Turning this shaft by 60 degrees drops the drone's cargo. Axial distances are from the middle of the load lever.

- **Lever:** 12 mm thick. Its flat underside rests on the shaft 7.5 mm above the axis, and its tip reaches 2 mm past the axis. The proof load is 1.4 kN. After the turn the tip must fall clear.
- **Bearings:** 15 mm bushes in two plates, whose outer faces are at 24.5 mm on each side. The bushes reach from 6.5 to 21.5 mm.
- **Drive end:** a gear motor's 8 mm shaft, on the same axis, ends at 29.5 mm. The motor stands off the plate on round spacers, 8 mm across and 20 mm long, two of which lie beside your part, 15 mm to each side of the axis and 13 mm below it. Its finger, between 35.5 and 41.5 mm, pushes a 4 mm pin that your part carries. With the latch shut, the pin is 10.8 mm towards the lever's pivot and 2.2 mm above the axis.
- **Other end:** a hand lever, 10 mm thick with a 15 mm bore, turns with the shaft. A 5 mm hole crosses its hub, level when shut.

Ten a year, for dry outdoor use.

A round shaft with a notch holds the lever on its round side and lets it fall past the flat. The notch is 15 mm long for the 12 mm lever, and its flat lies 3 mm beyond the axis. After 60 degrees the flat stands upright, and the tip, 2 mm past the axis, falls with 1 mm to spare.

The notch leaves a segment only 4.5 mm high. At 1.4 kN, over 28 mm between the bushes' middles, it bends to about 280 MPa. Hence 420 stainless, hardened in the middle, which also resists the tip's rubbing.

The shaft is turned, milled, and ground to 14.96 mm for the bushes. A head of 30 mm carries the drive pin outside the journal, and a 9 mm bore in it clears the motor's shaft. A groove under the head lets the grinding wheel run out. Head and hand lever hold the shaft endwise with 0.2 mm of play on each side.

CAD program (FreeCAD, mm):

```python
"""Latch shaft. What the notch leaves lies on +y.

z = 0 is the middle of the load lever, and the drive end lies on -z. The shaft is drawn with its flat level. Seen from +z,
with the lever's pivot to the left, the shut shaft is turned 30 degrees clockwise from here.
"""

import math
import FreeCAD as App
import Part
from FreeCAD import Vector

LEAD_IN = 0.5
WORM_BOX_L = 58  # gearbox length
WORM_END = 18  # from the shaft to the gearbox's far end
WORM_HX = 48  # fixing holes, along the gearbox
WORM_HY = 30  # fixing holes, across
HOOK_HUB = 16
AXLE_D = 15
AXLE_PLAY = 0.04
LATCH_X, LATCH_Z = 84, -HOOK_HUB - AXLE_D / 2
LATCH_FLAT, LATCH_NOTCH, LATCH_ROOT = 3, 15, 0.5  # the flat lies beyond the axis
LATCH_REST = 30
LOST_MOTION = 5
LATCH_HEAD, LATCH_HEAD_T, LATCH_END_PLAY, LATCH_BORE, LATCH_BORE_DEPTH = 30, 10, 0.2, 9, 6  # the bore clears the gear motor's shaft
RELIEF_W, RELIEF_D = 2, 14  # the grinding wheel runs out under the head
DOG_W = 6
DRIVE_PIN_D = 4
DRIVE_PIN_R = 11
MOTOR_SPACER_D = 8
LEVER_T = 10
CHEEK_T = 15
CHEEK_GAP = 19
CHEEK_OUT = CHEEK_GAP / 2 + CHEEK_T
LATCH_SHOULDER = CHEEK_OUT + LATCH_END_PLAY  # head and hand release lie so far to each side
LATCH_NEAR, LATCH_FAR, LATCH_PIN = -LATCH_SHOULDER - LATCH_HEAD_T, LATCH_SHOULDER + LEVER_T + 1, LATCH_SHOULDER + LEVER_T / 2
KEY_D = 5
GEARBOX_HOLES = [(WORM_END - WORM_BOX_L / 2 + a * WORM_HX / 2, b * WORM_HY / 2) for a in (-1, 1) for b in (-1, 1)]


def polar(radius, angle, z=0):
    return Vector(radius * math.cos(math.radians(angle)), radius * math.sin(math.radians(angle)), z)


LATCH = Vector(LATCH_X, LATCH_Z, 0)
GEARBOX_SCREWS = [LATCH + Vector(y, -x, 0) for x, y in GEARBOX_HOLES]  # the motor points up
DOG_STOP = GEARBOX_SCREWS[2] - LATCH  # at rest the motor's finger, the dog, lies against the spacer on this screw
DOG_REST = math.degrees(math.atan2(DOG_STOP.y, DOG_STOP.x) - math.asin((MOTOR_SPACER_D + DOG_W) / 2 / DOG_STOP.Length))
DRIVE_PIN = polar(DRIVE_PIN_R, LATCH_REST + DOG_REST - LOST_MOTION - math.degrees(math.asin((DOG_W + DRIVE_PIN_D) / 2 / DRIVE_PIN_R)), LATCH_NEAR - 1)

floor, d = LATCH_NEAR + LATCH_BORE_DEPTH, AXLE_D - AXLE_PLAY

# the relief is a round groove, open at the shaft's surface
relief_r = RELIEF_W / 2
relief_z = relief_r - LATCH_SHOULDER
relief_h = math.sqrt(relief_r**2 - (RELIEF_D / 2 + relief_r - d / 2) ** 2)

head = [(0, floor), (LATCH_BORE, floor), (LATCH_BORE, LATCH_NEAR), (LATCH_HEAD, LATCH_NEAR), (LATCH_HEAD, -LATCH_SHOULDER), (d, -LATCH_SHOULDER)]
shaft = [(d, relief_z + relief_h), (d, LATCH_FAR - LEAD_IN), (d - 2 * LEAD_IN, LATCH_FAR), (0, LATCH_FAR)]
outline = [Vector(w / 2, 0, z) for w, z in [*shaft, *head, (d, relief_z - relief_h)]]
relief = Part.Arc(outline[-1], Vector(RELIEF_D / 2, 0, relief_z), outline[0]).toShape()
profile = Part.Face(Part.Wire(Part.makePolygon(outline).Edges + [relief]))
latch = profile.revolve(Vector(0, 0, 0), Vector(0, 0, 1), 360)

notch = Part.makeBox(2 * AXLE_D, AXLE_D, LATCH_NOTCH, Vector(-AXLE_D, LATCH_FLAT - AXLE_D, -LATCH_NOTCH / 2))
notch = notch.makeFillet(LATCH_ROOT, [e for e in notch.Edges if e.BoundBox.XLength > 1])
latch = latch.cut(notch)

latch = latch.cut(Part.makeCylinder(DRIVE_PIN_D / 2, LATCH_HEAD_T + 2, DRIVE_PIN))

# spring pin through the hand release
latch = latch.cut(Part.makeCylinder(KEY_D / 2, 2 * AXLE_D, polar(-AXLE_D, LATCH_REST, LATCH_PIN), polar(1, LATCH_REST)))

result = latch
Part.show(result)
```
